Fifteen sample tubes in a foam rack stand on a foam pad, and this part carries them round a level 4 mm orbit at up to 2,500 rpm. The sideways acceleration is then 137 m/s², so every gram counts. Some users load a 5 kg rack at 1,000 rpm.

Datum: the centre of the underside, mm. It rests on four supports, 25 mm across and tapped M6, at (±105, ±74), and on a central hub, 60 mm across, tapped M5 on 24 mm radius at 45° to the axes. One support also earths it. Fixed posts stand on either side, their inner faces at x ±155.5.

The pad is 282 × 180 × 38 mm. Squeeze it by about 1 mm both ways; it pulls out for rinsing. Two flat end plates, 2.5 mm thick, will close the short sides, so that small leaks stay in. Cleaned with 70% ethanol; 600 a year.

The tray is a channel of 2.5 mm aluminium, 281 mm long, 184 mm wide and 20 mm high. It weighs about 0.41 kg, which costs 0.41 × 137 = 56 N at full speed; the same shape in steel would cost 163 N.

Inside it is 179 mm wide, and 281 mm long once the end plates stand against its ends, so the pad is squeezed by 1 mm each way. With its ends it reaches 143 mm from the centre, or 145 mm on the orbit, and passes the posts by 10.5 mm.

It is laser-cut, with two long rims folded up, from 5052, which bends and welds well. The bends begin 87 mm from the middle, just outside the supports, which reach 86.5 mm and so lie on flat metal. The only openings are the eight screw holes, 6.6 and 5.5 mm. It stays uncoated after welding, which keeps the screw seats bare for the earth connection.

The part in CadQuery (millimetres):

```python
"""Tray. A channel; with its two ends welded on it is a tight pan."""

from math import cos, radians, sin
import cadquery as cq

CLEAR = {3: 3.4, 4: 4.5, 5: 5.5, 6: 6.6, 10: 11}  # clearance holes by thread


def corners(x, y):
    return [(x, y), (-x, y), (-x, -y), (x, -y)]


def ring(r, count, start=0):
    return [(r * cos(a := radians(start + 360 * k / count)), r * sin(a)) for k in range(count)]


TRAY_L = 286
TRAY_W = 184
TRAY_H = 20
TRAY_T = 2.5
IDLERS = corners(105, 74)
HOLDER_SCREWS = ring(24, 4, 45)
TRAY_HOLES = {CLEAR[6]: IDLERS, CLEAR[5]: HOLDER_SCREWS}


def tray_block(wall=0):
    return (
        cq.Workplane("XY", origin=(0, 0, wall))
        .box(TRAY_L - 2 * TRAY_T, TRAY_W - 2 * wall, TRAY_H - wall, centered=(True, True, False))
        .edges("|X and <Z")
        .fillet(2 * TRAY_T - wall)
    )


tray = tray_block().cut(tray_block(TRAY_T))
for d, spots in TRAY_HOLES.items():
    tray = tray.copyWorkplane(cq.Workplane("XY", origin=(0, 0, TRAY_H))).pushPoints(spots).hole(d)

result = tray
```
